This seal closes the bolted lid of an oil-filled transformer tank. From the centre of the tank's mouth, the opening measures 672 x 397 mm with 10 mm corner radii. M8 studs stand round it in rows 353 mm to each side and 215.5 mm to front and back; each has a 9.5 mm weld collar, and the lid's holes for them are 10 mm. Steel stops outside the studs hold the lid 3.2 mm above the flange. The seal meets hot mineral oil and its vapour, with up to 0.7 bar inside, for years without attention. Production is 1,200 tanks a year.

The lid's stud holes are open to the outside air, so the seal has to lie wholly inside them. Before it is squeezed, a band 11 mm wide round the mouth ends 347 mm from the centre: 1 mm short of the holes' edges and 1.25 mm short of the weld collars. But rubber keeps its volume: squeezed to 3.2 mm, the band widens to 11 x 4 / 3.2 = 13.75 mm, about 1.4 mm more on each side. It would then end 348.4 mm from the centre, press on the collars and reach 0.4 mm under the holes. A 10 mm band would end at 347.25 mm, 0.75 mm short of the holes, but the lid can lie 1 mm to any side, as its holes are 2 mm wider than the studs. The band is therefore 9 mm wide: squeezed, it widens to 11.25 mm and ends 346.1 mm from the centre, 1.9 mm short of the holes, and still 0.9 mm short if the lid lies hard over.

Nitrile stands up to mineral oil. Sheet 4 mm thick, drawn down to the stops' 3.2 mm, is squeezed by a fifth however hard the nuts are pulled. The seal is one closed frame, 690 x 415 mm outside, so it has no joint to leak. A steel-rule die cuts it from sheet in one stroke, and such a die is cheap enough for this number.

The part in FreeCAD (millimetres):

```python
"""Lid gasket. It lies inside the row of studs.

y = 0 is the outer face of the tank's front plate; the mouth's centre lies at x = 0, y = TANK_Y. z = 0 is the flange's top.
"""

import FreeCAD as App
import Part
from FreeCAD import Vector

TANK_W = 740
TANK_D = 470
PLATE_T = 5
FLANGE_W = 34
MOUTH_R = 10
GASKET_T = 4
LID_GASKET_W = 9  # squeezed, it widens to 11.25 and stays clear of the lid's stud holes
TANK_Y = (PLATE_T + TANK_D) / 2


def tank_mouth(margin=0):
    """The mouth, grown by margin on all sides, as a block of the gasket's thickness."""
    w = TANK_W - 2 * FLANGE_W + 2 * margin
    d = TANK_D - PLATE_T - 2 * FLANGE_W + 2 * margin
    block = Part.makeBox(w, d, GASKET_T, Vector(-w / 2, TANK_Y - d / 2, 0))
    corners = [e for e in block.Edges if e.BoundBox.ZLength > GASKET_T / 2]
    return block.makeFillet(MOUTH_R + margin, corners)


gasket = tank_mouth(LID_GASKET_W).cut(tank_mouth())

result = gasket
Part.show(result)
```
